The meat on our kebab robot is stacked on an upright spit. We need the piece at its foot that carries the stack, one per machine, 60 a year.

Datum is the spit's axis. Above your piece stands the spit's tube, 114.3 mm across with a 4 mm wall. Below it is the foot: a neck 45 mm across with a flat shoulder, from which a 40 mm spigot rises 18 mm. Both are of 304 steel and will be joined to your piece for good.

The stack weighs up to 600 kg, so allow 6,000 N downward, at worst all of it spread round the outer edge. Meat held over the piece can't be trimmed by the blade at the very bottom, so don't make it wider than it has to be. It touches food, runs with hot fat and is washed every day.

Food, fat and daily washing call for stainless steel without corners. I choose a plain round disc of 304 plate, laser cut and then polished.

A diameter of 230 mm leaves a ledge 58 mm wide round the tube for the meat to sit on.

Thickness follows from bending over the neck. With all 6,000 N round the edge, I take the disc as a round plate that rests on the 45 mm neck, and don't count on the welds to hold it stiff. Its highest stress, round the hole, is then 2.42 × load / thickness², so 2.42 × 6,000 / 12² = 101 MPa. 304 yields at 205 MPa when cold, but at roughly 140 MPa in fat at 150 °C, and 12 mm stays below both. A 10 mm plate would reach 145 MPa, which leaves nothing in hand when hot.

The 40.3 mm hole slips over the spigot and centres the disc, while the shoulder carries it from below. Welds to neck and tube then close the joints against fat.

CAD program (build123d, mm):

```python
"""Spit disc."""

from build123d import *

DISC_D = 230
DISC_T = 12
NECK_D = 45


def outline(*corners):
    """A face through corners (x, y), or (x, y, radius) where they are rounded."""
    face = Face(Wire.make_polygon([c[:2] for c in corners]))
    for x, y, r in (c for c in corners if len(c) > 2):
        face = face.fillet_2d(r, [face.vertices().sort_by_distance((x, y, 0))[0]])
    return face


def turned(*profile):
    """A round body from its half section (diameter, z)."""
    with BuildPart() as body:
        revolve(Plane.XZ * outline(*[(d / 2, z) for d, z in profile]), Axis.Z)
    return body.part


inside = NECK_D - 4.7
outside = DISC_D
length = DISC_T

result = turned((inside, 0), (outside, 0), (outside, length), (inside, length))
```
